This is the upper half of a vacuum switch's housing, with display, two keys and a lamp. Origin: the port's axis; x runs along the switch, z out of its face.

- Base: open from x = −22.5 to 27 between end blocks whose tops are at z = 8.3; floor at z = −6, with a centring rim 14.7 mm wide.
- Board: 48.5 × 14.6 mm, top at z = 2.6, to be held down at its corners.
- Three digits round x = 2, together 22.5 × 10 mm, up to z = 6.35.
- Keys at x = −14.4 and 18.4: stems 5.4 mm across, flanges up to z = 5.9, each under a 1.5 mm foam washer to be squeezed by a third. Lamp at x = 18.4, y = 5.4.
- Pane 25 × 11.4 × 0.8 mm; above it a film stack 42.5 × 14.6 × 0.4 mm, both centred on x = 2 and safe from peeling.
- Overall width at most 18.6 mm. Wiped damp; 250 a year.

The base closes the ends, so the cover needs only a face and two skirts. It is a channel, 49.1 mm long and 17.6 mm wide, with skirts 1.2 mm thick that reach down to the floor for a long glue joint. I print it in nylon powder, face up, then smooth and lacquer it.

The face's underside lies at z = 6.9. That leaves 1 mm over the key flanges, which squeezes the 1.5 mm foam by a third, and clears the digits by 0.55 mm. Four corner posts reach down to z = 2.6 and clamp the board.

The outer face is at z = 9. A recess 0.5 mm deep takes the 0.4 mm film stack, whose edge so lies below the surface, where a cloth can't lift it. Under it a second recess holds the pane on a ledge 0.8 mm thick round a 23.4 × 9.4 mm opening. The key holes are 5.8 mm, 0.2 mm clear of the stems.

The model, in FreeCAD:

```python
"""Switch cover."""

import FreeCAD as App
import Part
from FreeCAD import Vector

COVER_X = (-22.5, 27)
RAMP = 1.7
SWITCH_WIDTH, FACE_Z, END_Z = 17.6, 9, 8.3
BACK_Z, FLOOR, SKIN, PLATE_Z = -7.5, 1.5, 1.2, 6.9
FACE_X, FOIL, FOIL_RECESS = 2, (42.5, 14.6, 0.3), 0.5
DISPLAY = (23.4, 9.4)
PANE, PANE_THICK = (25, 11.4), 0.8
KEY_X = (FACE_X - 16.4, FACE_X + 16.4)
KEY_STEM_D = 5.4
LAMP_Y = 5.4
LAMP_HOLE = (4, 1.6)
BOARD, BOARD_Z = (48.5, 14.6, 1), 1.6
BOARD_X = sum(COVER_X) / 2
BOARD_TOP = BOARD_Z + BOARD[2]
POST = (2, 1.8)  # the four corner posts that clamp the board
PLAY, GLUE = 0.25, 0.2  # a side, beside printed faces
INNER_WIDTH = SWITCH_WIDTH - 2 * SKIN
FOIL_Z = FACE_Z - FOIL_RECESS


def centred_box(length, width, height, x, y, z):
    """Box centred on x and y, standing on z."""
    return Part.makeBox(length, width, height, Vector(x - length / 2, y - width / 2, z))


def face_openings(key_d, lamp):
    """Openings for the two keys and the lamp."""
    curves = [Part.Circle(Vector(x, 0, 0), Vector(0, 0, 1), key_d / 2) for x in KEY_X]
    curves.append(Part.Ellipse(Vector(KEY_X[1], LAMP_Y, 0), lamp[0] / 2, lamp[1] / 2))
    return [Part.Face(Part.Wire(curve.toShape())) for curve in curves]


left, right, floor = COVER_X[0] + GLUE, COVER_X[1] - GLUE, BACK_Z + FLOOR
outline = [(left, floor), (right, floor), (right, END_Z), (right - RAMP, FACE_Z), (left + RAMP, FACE_Z), (left, END_Z)]
points = [Vector(x, -SWITCH_WIDTH / 2, z) for x, z in outline]
cover = Part.Face(Part.makePolygon(points + points[:1])).extrude(Vector(0, SWITCH_WIDTH, 0))
cover = cover.makeFillet(0.6, [e for e in cover.Edges if e.CenterOfMass.z > END_Z + 0.01 and abs(e.CenterOfMass.y) > 1])
cover = cover.cut(centred_box(right - left, INNER_WIDTH, PLATE_Z - floor, BOARD_X, 0, floor))

post_x, post_y = (right - left - POST[0]) / 2, (INNER_WIDTH - POST[1]) / 2
posts = [
    centred_box(*POST, PLATE_Z - BOARD_TOP, BOARD_X + i * post_x, j * post_y, BOARD_TOP)
    for i in (-1, 1)
    for j in (-1, 1)
]
cover = cover.multiFuse(posts).removeSplitter()

foil = centred_box(FOIL[0] + 2 * PLAY, FOIL[1] + 2 * PLAY, FOIL_RECESS, FACE_X, 0, FOIL_Z)
foil = foil.makeFillet(0.6, [e for e in foil.Edges if e.BoundBox.ZLength > FOIL_RECESS / 2])
cover = cover.cut(foil)

pane_z = FOIL_Z - PANE_THICK
display_height = 2 * PANE_THICK + 1
cover = cover.cut(centred_box(PANE[0] + 2 * GLUE, PANE[1] + 2 * GLUE, PANE_THICK, FACE_X, 0, pane_z))
cover = cover.cut(centred_box(*DISPLAY, display_height, FACE_X, 0, pane_z - display_height / 2))

for opening in face_openings(KEY_STEM_D + 0.4, LAMP_HOLE):
    cover = cover.cut(opening.extrude(Vector(0, 0, FACE_Z)))

result = cover.removeSplitter()
Part.show(result)
```
